- Holds the foot of a fixed gear pin in the plastic deck of a servo, and carries the lowest gear's end face.
- Datum: the deck's upper face, on the pin's axis. The deck is glass-filled nylon, 3.2 mm thick here, with a boss 10 mm across underneath. A rib crosses below and stops the pin.
- Pin: hardened, 1.5 mm across, reaching down to 3.2 mm below the datum. It must push in by hand and come out again for service.
- The gear's end face runs 0.4 mm above the datum. Its hub is 3.3 mm across, and the wheel around it, 15.15 mm across, must not rub.
- Side load from the pin: about 220 N at stall, with bending. The gear turns at up to 4,500 rpm, greased.
- Yearly need: 50,000.

Pressed straight into nylon, a 1.5 mm pin under 220 N would bear on 1.5 × 3.2 mm, or 46 MPa before any bending. A bush 7 mm across brings that average down to 10 MPa and leaves a 1.5 mm wall in the boss.

I turn it from C360 brass, which cuts cleanly and runs well against a greased steel gear. The shank uses the full 3.2 mm depth, to hold the pin upright. Its knurl stands 0.07 mm over the 7.0 mm seat and bites into the plastic, and a 0.2 mm chamfer leads it in.

The bore is reamed to 1.51 mm: close enough to clamp the pin's foot against bending, free enough to draw it out upward, as the rib blocks it from below.

A collar 3.0 mm across rises 0.4 mm above the deck. It touches the gear only within the hub's 3.3 mm, so the rest of the wheel runs clear and the rubbing stays at a small radius. Both mouths of the bore are broken by 0.1 mm.

The part in CadQuery (millimetres):

```python
"""Deck bush, drawn upside down: the collar's end face is at z = 0, the deck's upper face at z = 0.4.

The knurl is drawn plain, as a cylinder over its crests.
"""

import cadquery as cq

DECK_Z = 28.8
EDGE = 0.1  # broken edges
FIRST_Z = 29.2
WHEEL_CHAMFER = 0.2

seat = 7.0
grip = 0.07
shank = 3.2
collar_d = 3.0
collar_t = FIRST_Z - DECK_Z
bore = 1.51  # the pin is a push fit, so that the first gear comes out

crests = seat + grip

# The narrower end is down: a thrust collar under the shank
body = (
    cq.Workplane("XY")
    .circle(collar_d / 2)
    .extrude(collar_t)
    .faces(">Z")
    .workplane()
    .circle(crests / 2)
    .extrude(shank)
    .faces(">Z")
    .edges()
    .chamfer(WHEEL_CHAMFER)
)

# The bore, with both mouths broken
result = (
    body.faces(">Z")
    .workplane()
    .hole(bore)
    .edges("%CIRCLE")
    .edges(cq.selectors.RadiusNthSelector(0))
    .chamfer(EDGE)
)
```
